This is a floor robot's bin: dirt enters from the floor, and air leaves to the fan. Origin: body centre on the floor, x rearward, z up, mm.

It lifts out of a well 52.2 x 121.2 at z 51, centred on x -7.5 and 0.7 tighter a side at z 11, and stands on the base at z 8.8. The inlet must reach z 4.5 through a base slot 9.4 x 53.4 at x -26.5, whose 11.9 x 55.9 collar ends at z 12. A scraper clamp fills x -19.5 to -8.1, y ±30, up to z 16.4.

The fan's foam ring, 28 bore, sits at x 55; squeeze its top to z 46.5. Room there: 56.2 wide, to x 77.6, above z 46. A rib of the robot's lid holds the bin's cover down there, at z 53.1.

A filter 48 x 117 x 3 lies under z 46.5. The cover rests at z 51.8 and hooks under edges at z 42.2, y ±60. Corner radii: well and tail room 12.1, base slot 4.2, filter 10.

Hold 50 g. 300,000 yearly.

Inlet, bin and outlet are one ABS moulding, so no joint between floor and filter can leak. The bin's walls are 1.3 mm. The outside tapers down, the bin opens upward and the nozzle downward, so the mould pulls straight.

The nozzle is 6 x 50 inside and runs through the base slot to z 4.5. Above it a throat rises to z 33, 23 mm over the bin's floor, so that dirt doesn't fall back when the fan stops. A tunnel 64 wide and up to z 17 clears the scraper clamp.

At z 43.5 the wall steps in by 1.15. Inside, this makes the ledge for the filter; outside, it makes the edge at z 42.2 for the cover's hooks. Below the throat's rim about 97 ml remain, so 50 g fits if the dirt packs to 0.52 g/ml. Lighter dirt piles up past the rim, toward the 150 ml below the filter, and can then fall back when the fan stops.

A flat tail, 55 wide, carries the clean air back. Its underside at z 46.5 presses the foam, and its 26 mm hole lies inside the ring's 28 mm bore.

The model, in build123d:

```python
"""Dust box."""

from math import copysign, radians, tan
from build123d import *

WALL = 1.8
THIN = 1.5
DRAFT, FINE = 1, 0.5  # degrees, on walls and on ribs and bores
Z_UNDER = 7
Z_FLOOR = Z_UNDER + WALL
SLOT_X = -26.5
SLOT_L = 50
SLOT_W = 6
SLOT_R = 2.5
Z_NOZZLE = 4.5
BOX_X = -7.5
BOX_L = 51
BOX_W = 120
BOX_R = 11.5
BOX_WALL = 1.3
TAIL_END, TAIL_W, Z_TAIL, Z_LEDGE, Z_COVER = 77, 55, 46.5, 43.5, 53.1
TUNNEL_END = -7
TUNNEL_W = 64
Z_TUNNEL = 17
Z_THROAT = 33
Z_BOX = Z_COVER - BOX_WALL
FAN_X = 55
DUCT_D = 26


def outline(corners):
    """A sketch through corners; a third number rounds that corner."""
    with BuildSketch() as sketch:
        with BuildLine():
            Polyline([c[:2] for c in corners], close=True)
        make_face()
        for corner in (c for c in corners if len(c) == 3):
            fillet(sketch.vertices().sort_by_distance((*corner[:2], 0))[0], corner[2])
    return sketch.sketch


def oblong(length, width, radius=0, x=0, y=0):
    with BuildSketch() as sketch:
        with Locations((x, y)):
            RectangleRounded(length, width, radius) if radius else Rectangle(length, width)
    return sketch.sketch


def pad(sketch, z0, z1, draft=DRAFT, mode=Mode.ADD):
    """Extrudes a sketch from z0 to z1. It narrows on the way by its draft, or widens if that is negative."""
    prisms = [Solid.extrude(Pos(Z=z0) * face, (0, 0, z1 - z0)) for face in sketch.faces()]
    if draft:
        neutral = Plane((0, 0, z0), z_dir=(0, 0, copysign(1, z1 - z0)))
        prisms = [p.draft([f for f in p.faces() if abs(f.normal_at().Z) < 0.5], neutral, draft) for p in prisms]
    add(prisms, mode=mode)


def block(x0, x1, y0, y1, z0, z1, draft=FINE, mode=Mode.ADD):
    pad(oblong(abs(x1 - x0), abs(y1 - y0), 0, (x0 + x1) / 2, (y0 + y1) / 2), z0, z1, draft, mode)


def turned(profile, mode=Mode.ADD):
    """Revolves a profile of (radius, z) about the z axis."""
    add(Solid.revolve(Plane.XZ * outline(profile).face(), 360, Axis.Z), mode=mode)


def hole(d, mouth, end, draft=0, lead=0):
    """A round hole, d across at its mouth."""
    far, way = d / 2 - abs(end - mouth) * tan(radians(draft)), copysign(1, end - mouth)
    start = [(d / 2 + lead, mouth), (d / 2, mouth + way * lead)] if lead else [(d / 2, mouth)]
    turned([(0, mouth), *start, (far, end), (0, end)], Mode.SUBTRACT)


def box_outline(grow=0):
    return oblong(BOX_L + 2 * grow, BOX_W + 2 * grow, BOX_R + grow, BOX_X)


def tail_outline(grow=0):
    half = TAIL_W / 2 + grow
    return outline([(BOX_X, -half), (TAIL_END + grow, -half, BOX_R + grow), (TAIL_END + grow, half, BOX_R + grow), (BOX_X, half)])


def slot_outline(grow=0):
    return oblong(SLOT_W + 2 * grow, SLOT_L + 2 * grow, SLOT_R + grow, SLOT_X)


def box_room():
    with BuildPart() as room:
        pad(box_outline(-BOX_WALL), Z_BOX, Z_LEDGE)
        pad(box_outline(-2 * BOX_WALL), Z_LEDGE, Z_FLOOR + BOX_WALL)
        fillet(room.edges().group_by(Axis.Z)[0], BOX_WALL / 2)
        pad(tail_outline(-BOX_WALL), Z_BOX, Z_TAIL + BOX_WALL)
        half = TUNNEL_W / 2 + BOX_WALL
        block(-BOX_L, TUNNEL_END + BOX_WALL, -half, half, Z_FLOOR, Z_TUNNEL + BOX_WALL, DRAFT, Mode.SUBTRACT)
        # the throat keeps the dirt from falling back
        half, rear = SLOT_L / 2 + THIN, SLOT_X + SLOT_W / 2 + THIN
        pad(outline([(-BOX_L, -half), (rear, -half, SLOT_R + THIN), (rear, half, SLOT_R + THIN), (-BOX_L, half)]), Z_TUNNEL, Z_THROAT, FINE, Mode.SUBTRACT)
    return room.part


with BuildPart() as box:
    pad(box_outline(), Z_BOX, Z_LEDGE - BOX_WALL)
    pad(box_outline(-BOX_WALL), Z_LEDGE, Z_FLOOR)
    pad(tail_outline(), Z_BOX, Z_TAIL)
    add(box_room(), mode=Mode.SUBTRACT)
    # tunnel over the scraper bar
    block(-BOX_L, TUNNEL_END, -TUNNEL_W / 2, TUNNEL_W / 2, Z_FLOOR, Z_TUNNEL, DRAFT, Mode.SUBTRACT)
    # the throat runs on through the base as a nozzle, so that the way from the floor has no joint
    pad(slot_outline(THIN), Z_TUNNEL, Z_NOZZLE, FINE)
    for z in (Z_NOZZLE, Z_THROAT):
        pad(slot_outline(), Z_TUNNEL, z, -FINE, Mode.SUBTRACT)
    # the way down to the fan
    with Locations((FAN_X, 0)):
        hole(DUCT_D, Z_TAIL + BOX_WALL, Z_TAIL)

result = box.part
```
